- One of two arms that mark off a number of holes on a dividing plate, so the operator needn't count them each time.
- Datum: the plate's front face and the hub's axis.
- The arm turns on a 19.97 mm spigot and lies on the plate, which has a 50 mm radius and hole circles from 27 to 47 mm in steps of 4.
- The second arm's ring, 18.5 mm in radius, lies from 3.3 to 6.6 mm above the plate. Outside 18.85 mm radius that arm reaches down to 0.25 mm.
- An M5 x 6 screw with a 10 mm washer must clamp the two at any angle.
- A spring washer presses the rings down with 40 N.
- The crank's pin is 3 mm thick for 3 mm above the plate, then widens. Withdrawn, it passes 12.5 mm above.
- 1,500 a year; fingers, oil and chips.

The two arms share one spigot, so their rings have to be halved. Mine keeps the lower 3.3 mm. The rest is cut away to 18.85 mm radius, 0.35 mm clear of the other ring.

I mill it from a blank of 6.35 mm brass, which slides on the steel plate without scoring it. The arm's top then lies 0.25 mm below the other ring. The clamp screw's washer therefore always squeezes that ring and never rests on this arm alone. The M5 hole is 22.4 mm from the axis, so the washer overlaps the ring by about 1 mm while the thread stays in full thickness.

The arm is 12 mm wide and reaches the plate's rim. One side is the reading edge, on a line through the axis. From 28 mm outward it is bevelled at 25 degrees to a 2 mm land, so it meets the pin's thin part on all but the innermost circle.

The part in build123d (millimetres):

```python
"""Inner sector arm."""

import math
from build123d import *

PLAY = 0.03
SPIGOT_D = 20
PLATE_D = 100
SECTOR_R = 18.5
SECTOR_T = 6.35
RING_T = 3.3
ARM_W = 12
BEVEL, BEVEL_FROM, BEVEL_LAND, SECTOR_SCREW = 25, 28, 2, (21.3, 7)
LAP_R = SECTOR_R + 0.35
DOWN = (Align.CENTER, Align.CENTER, Align.MAX)


def tan(angle):
    return math.tan(math.radians(angle))


def drill(d, depth):
    Cylinder(d / 2, depth, align=DOWN, mode=Mode.SUBTRACT)


def arm_outline(side):
    """The reading edge lies along +X and the arm to that side of it."""
    with BuildSketch() as outline:
        with Locations((PLATE_D / 4, side * ARM_W / 2)):
            Rectangle(PLATE_D / 2, ARM_W)
        Circle(PLATE_D / 2, mode=Mode.INTERSECT)
        Circle(SECTOR_R)
    return outline.sketch


def sector_arm(side):
    """The two rings are halved into each other, and stand proud of the inner arm, so that the screw's washer squeezes them."""
    with BuildPart() as arm:
        with BuildSketch():
            add(arm_outline(side))
            Circle(SPIGOT_D / 2 + PLAY, mode=Mode.SUBTRACT)
        extrude(amount=SECTOR_T)
        with Locations((0, 0, SECTOR_T if side > 0 else SECTOR_T - RING_T)):
            drill(2 * LAP_R, SECTOR_T - RING_T)
        with BuildSketch(Plane.YZ.offset(BEVEL_FROM)):
            Polygon((0, BEVEL_LAND), (side * ARM_W, BEVEL_LAND + ARM_W * tan(BEVEL)), (0, ARM_W), align=None)
        extrude(amount=PLATE_D, dir=(1, 0, 0), mode=Mode.SUBTRACT)
    return arm.part


with BuildPart() as arm:
    add(sector_arm(1))
    with Locations((*SECTOR_SCREW, SECTOR_T)):
        drill(5, SECTOR_T)

result = arm.part
```
